- Holds the outer rings of a bearing pair in a robot's wrist, and carries the front shaft seal.
- Datum: the front face of the outer ring; distances run forward.
- Bearing: 85 mm outside, in an 84.98 mm bore.
- Wrist: ledge at 3.2 mm, in a 109 mm recess whose mouth is at 10 mm. Six M4 threads on 97 mm.
- Gasket on the ledge: 85.5 × 90 mm, 1 mm thick, 0.8 mm when squeezed.
- Seal: 70 × 80 × 5 mm, its front face at 9.5 mm.
- A disc turns in front, from 11 mm on.
- The cap must press on the bearing before it bottoms on the wrist.
- IP56; 300 a year.

The bearing has to be clamped whatever its exact width, so endwise the cap touches metal only there. Its pilot is 4 mm long against a ledge at 3.2 mm, and the soft gasket fills the 0.8 mm between. At 1.5 N m each M4 screw pulls about 1.5 / (0.2 × 0.004) = 1.9 kN, most of which goes into the outer rings.

I turn it from 6061 aluminium. The pilot is 0.02 mm under its bore and centres the cap. The seal's 80 mm seat is open from the front, so the seal can be renewed.

The 108 mm rim is 6 mm thick and ends level with the wrist. With the screws countersunk, the disc passes 1 mm in front.

The model, in build123d:

```python
"""Flange cap. x runs forward; the front face of the bearing's outer ring, the brief's datum, is at x = 84."""

import math
from collections import namedtuple
from build123d import *

STOCK = 3  # left on cast faces that are machined
DRAFT = 1.5
LEAD_IN = 0.5


def front(x, y=0, z=0):
    """A plane across x that looks forward; its sketch axes are y and z."""
    return Plane((x, y, z), (0, 1, 0), (1, 0, 0))


def polar(radius, angle):
    return radius * math.cos(math.radians(angle)), radius * math.sin(math.radians(angle))


def ring_of(pcd, count, start=0):
    return [polar(pcd / 2, start + 360 * k / count) for k in range(count)]


def oblong(u0, u1, v0, v1, r):
    """The four corner circles of a rounded rectangle."""
    return [(u1 - r, v1 - r, r), (u0 + r, v1 - r, r), (u0 + r, v0 + r, r), (u1 - r, v0 + r, r)]


def slope(height, angle=DRAFT):
    return abs(height) * math.tan(math.radians(angle))


Facing = namedtuple("Facing", "plane outline above", defaults=[STOCK])  # an open face
Pocket = namedtuple("Pocket", "plane outline above")  # a floor with walls round it
Nose = namedtuple("Nose", "plane r above")  # a round on the end of an upright blade that points along x
Seat = namedtuple("Seat", "plane steps above blind", defaults=[STOCK, False])  # a stepped bore; steps: (diameter, depth), with H7 behind those that fit
Mouth = namedtuple("Mouth", "plane d")  # the lead-in of a bore that is cut from its other end
Spigot = namedtuple("Spigot", "plane d height outer")  # a face with a pilot standing on it
BackFace = namedtuple("BackFace", "plane radius arcs d depth width")  # seats for screw heads behind a flange: a disc cutter runs along each arc
Flats = namedtuple("Flats", "plane width d depth")  # two spanner flats on a collar of diameter d
Holes = namedtuple("Holes", "plane spots d depth kind head above run", defaults=["drilled", None, 0, 0])
PITCH = {3: 0.5, 4: 0.7, 5: 0.8, 6: 1, 8: 1.25, 10: 1.5, 12: 1.75, 14: 2, 36: 1.5}
CLEAR = {3: 3.4, 4: 4.5, 5: 5.5, 6: 6.6, 8: 9, 10: 11, 12: 13.5}


def tapped(plane, spots, m, depth, above=0, run=0):
    return Holes(plane, spots, m, depth, "tapped", None, above, run)


def passing(holes, plane, depth, head=None, above=0):
    """The clearance holes, from another plane, for the screws of those tapped holes."""
    return Holes(plane, seen_from(holes, plane), CLEAR[holes.d], depth, "drilled", head, above)


def seen_from(holes, plane):
    spots = [plane.to_local_coords(holes.plane.from_local_coords(s)) for s in holes.spots]
    return [(p.X, p.Y) for p in spots]


SLIP = 0.04
GASKET_SET = 0.8
WRIST_X = (58, 94)
FLANGE_BEARING = (65, 85, 10)
FLANGE_BEARING_X = 64
FLANGE_CAP_D = 108
FLANGE_CAP_X = 88
FLANGE_SEAL = (70, 80, 5)
NUT_X = (FLANGE_BEARING_X + 2 * FLANGE_BEARING[2], WRIST_X[1] + 0.5)
FLANGE_CAP_TAPS = tapped(front(FLANGE_CAP_X - GASKET_SET), ring_of(97, 6, 30), 4, 9)
Round = namedtuple("Round", "plane outside inside")
C = LEAD_IN
FLANGE_CAP = Round(front(0), [(FLANGE_BEARING[1] - 2 * C, NUT_X[0]), (FLANGE_BEARING[1] - SLIP, NUT_X[0] + C),
                              (FLANGE_BEARING[1] - SLIP, FLANGE_CAP_X), (FLANGE_CAP_D, FLANGE_CAP_X), (FLANGE_CAP_D, WRIST_X[1])],
                   [(78, NUT_X[0]), (78, FLANGE_CAP_X - C), (FLANGE_SEAL[1], FLANGE_CAP_X - C), (FLANGE_SEAL[1], WRIST_X[1] - C), (FLANGE_SEAL[1] + 2 * C, WRIST_X[1])])
FLANGE_CAP_HOLES = passing(FLANGE_CAP_TAPS, front(WRIST_X[1]), WRIST_X[1] - FLANGE_CAP_X + 0.5, 9)


def tangents(circles):
    """A band laid anticlockwise round circles (u, v, r), with r < 0 for a hollow: for each, where it runs on, its middle, and where it runs off."""
    normals = []
    for (u, v, r), (u2, v2, r2) in zip(circles, circles[1:] + circles[:1]):
        normals.append(math.atan2(v2 - v, u2 - u) - math.acos((r - r2) / math.hypot(u2 - u, v2 - v)))
    arcs = []
    for (u, v, r), on, off in zip(circles, normals[-1:] + normals[:-1], normals):
        sweep = (off - on) % math.tau if r >= 0 else -((on - off) % math.tau)
        arcs.append([(u + r * math.cos(a), v + r * math.sin(a)) for a in (on, on + sweep / 2, off)])
    return arcs


def band(circles, plane=Plane.XY):
    """The closed outline of lines and arcs round those circles."""
    arcs = [[plane.from_local_coords(p) for p in arc] for arc in tangents(circles)]
    edges = []
    for (_, _, r), arc, following in zip(circles, arcs, arcs[1:] + arcs[:1]):
        if r:
            edges.append(Edge.make_three_point_arc(*arc))
        edges.append(Edge.make_line(arc[2], following[0]))
    return Wire(edges)


def prism(circles, plane, z0, z1):
    return Solid.extrude(Face(band(circles, plane.offset(z0))), plane.z_dir * (z1 - z0))


def turned(profile, plane=Plane.XY, angle=360):
    """The solid of a closed half section (diameter, z), or (diameter, z, corner radius), about the plane's normal."""
    spots = [plane.from_local_coords((p[0] / 2, 0, p[1])) for p in profile]
    section = Face(Wire.make_polygon(spots))
    for p, spot in zip(profile, spots):
        if len(p) > 2:
            section = section.fillet_2d(p[2], [min(section.vertices(), key=lambda v: (Vector(v) - spot).length)])
    return Solid.revolve(section, angle, Axis(plane.origin, plane.z_dir))


def cut(*solids):
    add(list(solids), mode=Mode.SUBTRACT)


def bore_of(seat, less=0):
    """The room of a stepped bore, with lead-ins on its fits; with less, the smaller, drafted room that is cast."""
    profile, z = [(0, seat.above + 1)], seat.above + 1
    for k, (d, depth, *fit) in enumerate(seat.steps):
        mouth = z if k else 0
        if less:
            floor = less - depth if k < len(seat.steps) - 1 or seat.blind else -depth - 1
            profile += [(d - 2 * less, z), (d - 2 * less - 2 * slope(z - floor), floor)]
        else:
            floor = -depth
            profile += [(d + 2 * LEAD_IN, z), *[(d + 2 * LEAD_IN, mouth)] * (not k), (d, mouth - LEAD_IN), (d, floor)] if fit else [(d, z), (d, floor)]
        z = floor
    return turned([*profile, (0, z)], seat.plane)


def hole_of(holes, spot):
    d, up, end = holes.d, holes.above, -holes.depth
    if isinstance(holes.head, tuple):
        mouth = [(holes.head[0], up), (holes.head[0], -holes.head[1]), (d, -holes.head[1])]
    elif holes.head:
        mouth = [(holes.head, 0), (d, (d - holes.head) / 2)]
    else:
        mouth = [(d, up)]
    core, run_out = d - PITCH.get(d, 0), min(end - 2.5 * PITCH.get(d, 0), -holes.run)
    foot = [(core, end), (core, run_out), (0, run_out - 0.3 * core * bool(holes.run))] if holes.kind == "tapped" else [(0, end - 0.3 * d * (holes.kind == "pointed"))]
    return turned([(0, up), *mouth, (d, end), *foot], Plane(holes.plane.from_local_coords(spot), holes.plane.x_dir, holes.plane.z_dir))


def arc_slot(plane, radius, a, b, width, height):
    at = lambda angle, turn: plane.from_local_coords(Vector(polar(radius, angle)) + Vector(polar(width / 2, angle + turn)))
    arcs = [[at(t, 0) for t in (a, (a + b) / 2, b)], [at(b, t) for t in (0, 90, 180)], [at(t, 180) for t in (b, (a + b) / 2, a)], [at(a, t) for t in (180, 270, 0)]]
    return Solid.extrude(Face(Wire([Edge.make_three_point_arc(*arc) for arc in arcs])), plane.z_dir * height)


def room_of(f):
    """What a machined feature takes away."""
    if isinstance(f, (Facing, Pocket)):
        return [prism(f.outline, f.plane, 0, f.above + 1)]
    if isinstance(f, Nose):
        return [prism([(0, 3 * f.r, 0), (0, 0, -f.r), (0, -3 * f.r, 0), (4 * f.r, -3 * f.r, 0), (4 * f.r, 3 * f.r, 0)], f.plane, 0, f.above + 1)]
    if isinstance(f, Seat):
        return [bore_of(f)]
    if isinstance(f, Mouth):
        return [turned([(0, 0), (f.d + 2 * LEAD_IN, 0), (f.d - 2 * LEAD_IN, -2 * LEAD_IN), (0, -2 * LEAD_IN)], f.plane)]
    if isinstance(f, Spigot):
        over = f.height + STOCK + 1
        return [turned([(0, f.height), (f.d - 2 * LEAD_IN, f.height), (f.d, f.height - LEAD_IN), (f.d, 0), (f.outer, 0), (f.outer, over), (0, over)], f.plane)]
    if isinstance(f, Flats):
        return [prism(oblong(-f.d, f.d, v, v + f.d / 2, 0), f.plane, -f.depth, 0) for v in (f.width / 2, -f.width / 2 - f.d / 2)]
    if isinstance(f, BackFace):
        return [arc_slot(f.plane.offset(-f.depth - f.width), f.radius, *arc, f.d, f.width) for arc in f.arcs]
    return [hole_of(f, s) for s in f.spots]


def machine(*features):
    """Cuts the faces and bores, then the holes, from the part that is being built."""
    for holes in (False, True):
        if rooms := [room for f in features if isinstance(f, Holes) == holes for room in room_of(f)]:
            cut(*rooms)


def blank(shape):
    """A turned piece as it leaves the lathe."""
    plane, inside = shape.plane, shape.inside or [(0, shape.outside[0][1]), (0, shape.outside[-1][1])]
    with BuildPart(mode=Mode.PRIVATE) as part:
        with BuildSketch(Plane(plane.origin, plane.x_dir, -plane.y_dir)):
            with BuildLine():
                Polyline([(d / 2, z) for d, z in shape.outside + inside[::-1]], close=True)
            make_face()
        revolve(axis=Axis(plane.origin, plane.z_dir))
    return part.part


def lathe_piece(shape, *features, less=()):
    with BuildPart() as part:
        add(blank(shape))
        if less:
            cut(*less)
        machine(*features)
    return part.part


result = lathe_piece(FLANGE_CAP, FLANGE_CAP_HOLES)
```
